Design the worm wheel that turns a camera head, and that slips when the head is knocked. It rides on a 20 mm shaft and is squeezed between a ball bearing's inner ring in front and a washer keyed to the shaft behind.

Measured back from the inner ring's face:
- Inner ring: 20 bore, 25.4 outside. The outer ring stands still.
- Keyed washer: 26 mm outside, 0.6 thick, its front face 2.5 back.
- Behind it: two disc springs, 40 mm outside, together 4 mm long, pressing with 530 N.
- Worm: axis 4.5 back and 29.08 from the shaft's axis; module 0.8, 10 mm pitch diameter, one start, right-handed. Ratio 60.
- The worm's housing leaves 25.2 mm radius.

Slip at about 1.5 N m; drive at 1 N m, up to 40°/s. Greased and dry. The worm is steel. 150 a year.

Springs of 40 mm have to lie where the teeth are, since the worm's plane is only 4.5 mm behind the bearing. So the wheel is a dish. A recess of 41 mm, 5 mm deep, takes washer and springs inside the rim, and about 2.5 mm of metal stays under the teeth.

In front, a nose of 23.5 mm touches only the inner ring and keeps clear of the standing outer one. The web around it is 2 mm thick; the clamped part is 2.5 mm.

Both clamped faces rub at about 11 mm radius. With greased friction of 0.12 to 0.13, 530 N x 2 faces gives 1.4 to 1.5 N m, so the nut is set on a torque test.

The 60 teeth are hobbed, 6 mm wide and tilted by the worm's 4.6° lead. At slip they carry 1.5 / 0.024 = 62 N. Phosphor bronze suits a steel worm, and also the slipping faces. The bore has 0.02 mm of play, so that the wheel turns on the shaft when it slips.

The model, in CadQuery:

```python
"""Rotation worm wheel. The plate of a slip clutch: disc springs clamp it between a keyed washer and the bearing's inner ring.

z = 0 is the middle of the teeth, 4.5 mm behind the inner ring's face; z points forward, to the bearing."""

from math import acos, atan, cos, degrees, pi, radians, sin, tan
import cadquery as cq

SLIP = 0.02
ROLL_BEARING = (20, 37, 9)
ROLL_BEARING_XS = (215, 231)
ROLL_WORM = dict(module=0.8, d=10, teeth=60, half=6, face=6, bearing=(4, 12, 4), near=11.5, far=12, notch=25.2)  # 604 bearings, near and far from the mesh
ROLL_GEAR_X = 210.5
ROLL_NOSE_D = 23.5
ROLL_DISH, ROLL_WEB = (41, 5), (45, 2)  # the clutch lies in a dish of the wheel


def polar(r, angle):
    return r * cos(radians(angle)), r * sin(radians(angle))


def bore(d, depth, lead):
    """A plain hole with a flat floor, and a lead-in chamfer at its mouth."""
    profile = [(0, 0), (d / 2 + lead, 0), (d / 2, -lead), (d / 2, -depth), (0, -depth)]
    return cq.Workplane("XZ").polyline(profile).close().revolve(360, (0, 0), (0, 1))


def flank(module, teeth, backlash):
    """Radius and half angle of an involute tooth at its root, foot, middle and tip; 20 degrees pressure angle."""
    pitch, involute = module * teeth / 2, lambda a: tan(a) - a
    base, root, tip = pitch * cos(radians(20)), pitch - 1.25 * module, pitch + module
    half = lambda r: degrees((pi * module / 2 - backlash) / (2 * pitch) + involute(radians(20)) - involute(acos(min(base / r, 1))))
    foot = max(base, root + 0.3 * module)
    return [(root, half(foot) + degrees(0.2 * module / root)), *[(r, half(r)) for r in (foot, (foot + tip) / 2, tip)]]


def gear_outline(plane, module, teeth, backlash):
    """A spur gear's outline with a tooth on the workplane's +x."""
    root, foot, middle, tip = flank(module, teeth, backlash)
    on = lambda spot, hand, k: polar(spot[0], 360 * k / teeth + hand * spot[1])
    outline = plane.moveTo(*on(root, -1, 0))
    for k in range(teeth):
        if k:
            outline = outline.lineTo(*on(root, -1, k))
        outline = (
            outline.lineTo(*on(foot, -1, k))
            .threePointArc(on(middle, -1, k), on(tip, -1, k))
            .lineTo(*on(tip, 1, k))
            .threePointArc(on(middle, 1, k), on(foot, 1, k))
            .lineTo(*on(root, 1, k))
        )
    return outline.close()


def lead_angle(worm):
    return degrees(atan(worm["module"] / worm["d"]))


def cross_module(worm):
    """The module along the worm and round its wheel."""
    return worm["module"] / cos(radians(lead_angle(worm)))


ROLL_WHEEL_X = ROLL_GEAR_X - ROLL_WORM["face"] / 2 + ROLL_DISH[1]


def worm_teeth(size):
    """A worm's wheel: helical teeth about z = 0, one of them on +x."""
    m, half = cross_module(size), size["face"] / 2
    twist = degrees(size["face"] * tan(radians(lead_angle(size))) / (m * size["teeth"] / 2))
    plane = cq.Workplane("XY").transformed(rotate=(0, 0, -twist / 2), offset=(0, 0, -half))
    return gear_outline(plane, m, size["teeth"], 0.08 * m).twistExtrude(2 * half, twist)


floor, nose = ROLL_WHEEL_X - ROLL_GEAR_X, ROLL_BEARING_XS[0] - ROLL_GEAR_X
dish = bore(*ROLL_DISH, 0.3).rotate((0, 0, 0), (1, 0, 0), 180).translate((0, 0, floor - ROLL_DISH[1]))
seat = bore(ROLL_BEARING[0] + SLIP, nose - floor, 0.3).translate((0, 0, nose))

result = (
    worm_teeth(ROLL_WORM)
    .union(cq.Workplane("XY").circle(ROLL_WEB[0] / 2).extrude(floor + ROLL_WEB[1]))
    .union(cq.Workplane("XY").circle(ROLL_NOSE_D / 2).extrude(nose))
    .cut(dish)
    .cut(seat)
)
```
